Design the moving plate of an outboard lift. It rises 152.4 mm between two fixed, lined slots. Datum: centreline and lower engine bolt row, plate lowered.

- Engine: half-inch bolts at x ±125.5, z 0 and x ±163.5, z 203.2. Its face lies 12 mm behind the slots' centre plane.
- Slots: 14.3 mm wide, open at x ±186.5, floors at ±203.6, from z −113 to 234.5. The plate may rise out of the top.
- A motor flange stands 9.4 mm ahead of the centre plane.
- Screws from behind, countersunk: M10 at x 0, z 203 and 232 for the lifting clevis; M6 at x 77.5, z −46 and −2 for a stop.
- Further holes: a spare 13.5 mm pair at x ±31, z −3; two of 3.3 mm for a sender at x 98, z 229 and 241.5.

At full lift the engine tips the plate with 3.3 kN·m plus 5 kN of thrust. Keep at least 180 mm in the slots. Salt spray; 1,500 a year.

Length in the slots decides the height. The lower edge is at z −106, so at full lift it stands at 46.4 and 188 mm remains guided. The plate is 355 mm tall.

I mill it from 6061-T6 plate. It is 19 mm thick, which leaves 2.4 mm to the motor flange. The edges are cut down to 14 mm tongues, with 0.3 mm of play in the slots and 0.4 mm at each end. Both faces are skimmed, so the tongue doesn't inherit the stock's thickness.

The peak load on a tongue is about 295 N/mm. A 3 mm radius eases its root, where the stress is 295 × 9.35 / (14²/6) = 84 MPa. Through the upper bolt row the plate alone would see about 160 MPa.

The engine holes are 13.5 mm. A spare pair near the lower row and two 3.3 mm holes complete the pattern.

CAD program (CadQuery, mm):

```python
"""Slide plate. Its face toward the transom lies on y = 0, and z = 0 is 163 mm below the lower engine bolt row."""

import cadquery as cq

UPPER_X, LOWER_X, ROW_GAP, MOUNT_D = 163.5, 125.5, 203.2, 13.5
SLIDE_X, SLIDE_TOP, SLIDE_R, ENGINE_ROW = 203.2, 412, 3, 163
SLIDE_H, SLIDE_T, TONGUE_T, TONGUE_X, TONGUE_R = 355, 19, 14, 182.5, 3
SPARE_X, SPARE_Z = 31, 160
SENDER_X, SENDER_Z, SENDER_D = 98, (392, 404.5), 3.3
BLOCK_X = 77.5
BLOCK_Z = 139
BLOCK_SCREWS = (-22, 22)
PIN_Z = 378
CLEVIS_SCREWS = (-12, 17)
ENGINE_HOLES = [(s * x, z) for s in (-1, 1) for x, z in ((LOWER_X, ENGINE_ROW), (UPPER_X, ENGINE_ROW + ROW_GAP), (SPARE_X, SPARE_Z))]
SLIDE_SCREWS = {10: [(0, PIN_Z + z) for z in CLEVIS_SCREWS], 6: [(BLOCK_X, BLOCK_Z + z) for z in BLOCK_SCREWS]}

slide = (
    cq.Workplane("XZ", origin=(0, 0, SLIDE_TOP - SLIDE_H / 2))
    .rect(2 * SLIDE_X, SLIDE_H)
    .extrude(-SLIDE_T)
    .edges("|Y")
    .fillet(SLIDE_R)
)

tongue_cuts = (
    cq.Workplane("XY")
    .pushPoints([(s * (TONGUE_X + SLIDE_T), TONGUE_T + SLIDE_T) for s in (-1, 1)])
    .rect(2 * SLIDE_T, 2 * SLIDE_T)
    .extrude(SLIDE_TOP)
    .edges("|Z")
    .fillet(TONGUE_R)
)
slide = slide.cut(tongue_cuts)

front = cq.Workplane("XZ")
slide = slide.copyWorkplane(front).pushPoints(ENGINE_HOLES).hole(MOUNT_D)
slide = slide.copyWorkplane(front).pushPoints([(SENDER_X, z) for z in SENDER_Z]).hole(SENDER_D)

rear = cq.Workplane("ZX", origin=(0, SLIDE_T, 0))
for d, places in SLIDE_SCREWS.items():
    slide = (
        slide.copyWorkplane(rear)
        .pushPoints([(z, x) for x, z in places])
        .cskHole(1.1 * d, 2.24 * d, 90)
    )

result = slide
```
